The hollow leg of a measuring bridge holds air lines and signal cables, and this part closes its back. Heights count from the leg's running rail, x from the leg's middle. The back is flat and 124 mm wide; its opening spans x ±36 and heights 212 to 404, and a bracket covers the face from 417 up.

An air manifold of 14 x 20 x 81 mm, with M3 threads 63 mm apart, has to hang inside at x 0, from height 232 up. Five 3 mm tubes and two 3.5 mm cables leave for a track whose floor is at 394. One more cable, for the probe, hangs in a free loop of its own. The lines move in use and mustn't chafe. Workshop surroundings; 300 machines a year, one each.

Besides closing the leg, the cover can carry the manifold, so that the manifold is fitted at the bench and goes in with it. A flat 2 mm sheet of 5052-H32 is enough for its 60 g. It is laser cut and powder coated.

The sheet is 104 mm wide and spans heights 200 to 414. It overlaps the opening by 16 mm at each side and ends 3 mm below the bracket. Six M4 screws hold it at x ±45.

Three 12 mm holes at height 391 lead the lines out close to the track's floor, in separate groups. A fourth at 345 takes the probe cable, clear of the others because it hangs free. All four have rubber grommets, since a laser-cut edge would wear through a moving line. Two 3.4 mm holes at heights 242 and 305 take the manifold's screws.

CAD program (build123d, mm):

```python
"""Left leg cover, laid flat: y is the height above the leg's running rail, and the outer face is at z = 0."""

import math
from dataclasses import dataclass
from build123d import *

Y = Vector(0, 1, 0)
Z = Vector(0, 0, 1)
SIDES = (-1, 1)
PLATE = 2
BACK_Y = 54.5
LEG_WALL = 8
LEG_COVER_HALF = 52
LEG_COVER_Z = (200, 414)
LEG_COVER_SCREWS = (45, (210, 305, 404))
GROMMET_D, GROMMETS_X, GROMMET_Z, PROBE_GROMMET = 12, (22, 0, -22), 391, (-22, 345)
LEG_MANIFOLD_Z = 232
PORT_PITCH = 11
FIRST_PORT = 13
LEG_PORTS = 6
COARSE = {3: 0.5, 4: 0.7, 5: 0.8, 6: 1, 8: 1.25, 10: 1.5, 12: 1.75}
CLEAR = {3: 3.4, 4: 4.5, 5: 5.5, 6: 6.6, 8: 9, 10: 11}


@dataclass
class Hole:
    """A drilled hole, from its mouth along a direction; a well is a counterbore or spot face that ends at the mouth."""
    at: Vector
    along: Vector
    d: float
    depth: float
    tap: float = 0
    pitch: float = 0
    tap_depth: float = 0
    sink: float = 0
    ream: bool = False
    well: tuple = ()


def tapped(size, depth, along, points, pitch=None, through=False, **more):
    pitch = pitch or COARSE[size]
    thread = depth + 2 * pitch if through else depth
    drill = round(round((size - pitch) * 10 + 0.01) / 10, 1)
    return [Hole(Vector(p), along, drill, round(thread + 3 * pitch, 1), size, pitch, thread, **more) for p in points]


def outline(on, points, radius=0):
    """A polygon on a plane; a third number at a corner is its own radius."""
    radii = [p[2] if len(p) > 2 else radius for p in points]
    with BuildSketch(on) as sketch:
        Polygon(*[p[:2] for p in points], align=None)
        for r in set(radii) - {0}:
            fillet([sketch.vertices().sort_by_distance((*p[:2], 0))[0] for p, own in zip(points, radii) if own == r], r)
    return sketch.sketch


def corners(u, v):
    return [(u[0], v[0]), (u[1], v[0]), (u[1], v[1]), (u[0], v[1])]


def about(half, middle=0):
    return middle - half, middle + half


def disc(on, d):
    with BuildSketch(on) as sketch:
        Circle(d / 2)
    return sketch.sketch


def rod(at, along, d, length, mode=Mode.ADD, taper=0):
    if taper:
        turn([(0, 0), (d / 2, 0), (d / 2 - length * math.tan(math.radians(taper)), length), (0, length)], mode, Plane(at, z_dir=along))
    else:
        extrude(disc(Plane(at, z_dir=along), d), length, mode=mode)


def turn(profile, mode=Mode.ADD, on=Plane.XY):
    """Revolves (radius, height) points about the normal of a plane."""
    revolve(outline(Plane(on.origin, x_dir=on.x_dir, z_dir=-on.y_dir), profile), Axis(on.origin, on.z_dir), mode=mode)


@dataclass
class Blank:
    """A flat plate: its outline, round holes (x, y, d), and windows as further outlines."""
    thickness: float
    edge: list
    holes: list
    windows: tuple = ()


def rounded(points, radius):
    return [(*p, radius) for p in points]


def plate(blank):
    extrude(outline(Plane.XY, blank.edge), blank.thickness, dir=Z)
    for x, y, d in blank.holes:
        rod((x, y, 0), Z, d, blank.thickness, Mode.SUBTRACT)
    for window in blank.windows:
        extrude(outline(Plane.XY, window), blank.thickness, dir=Z, mode=Mode.SUBTRACT)


LEG_COVER_HOLES = tapped(4, LEG_WALL, -Y, [(i * LEG_COVER_SCREWS[0], BACK_Y, z) for i in SIDES for z in LEG_COVER_SCREWS[1]], through=True)


def manifold_length(ports):
    return 2 * FIRST_PORT + PORT_PITCH * (ports - 1)


def manifold_screws(ports):
    return tapped(3, 6, -Y, [(0, 0, z) for z in (10, manifold_length(ports) - 8)])


LEG_GROMMETS = [*[(x, GROMMET_Z) for x in GROMMETS_X], PROBE_GROMMET]
LEFT_COVER = Blank(PLATE, rounded(corners(about(LEG_COVER_HALF), LEG_COVER_Z), 5),
                   [*[(h.at.X, h.at.Z, CLEAR[4]) for h in LEG_COVER_HOLES], *[(*p, GROMMET_D) for p in LEG_GROMMETS],
                    *[(0, LEG_MANIFOLD_Z + h.at.Z, CLEAR[3]) for h in manifold_screws(LEG_PORTS)]])

with BuildPart() as cover:
    plate(LEFT_COVER)

result = cover.part
```
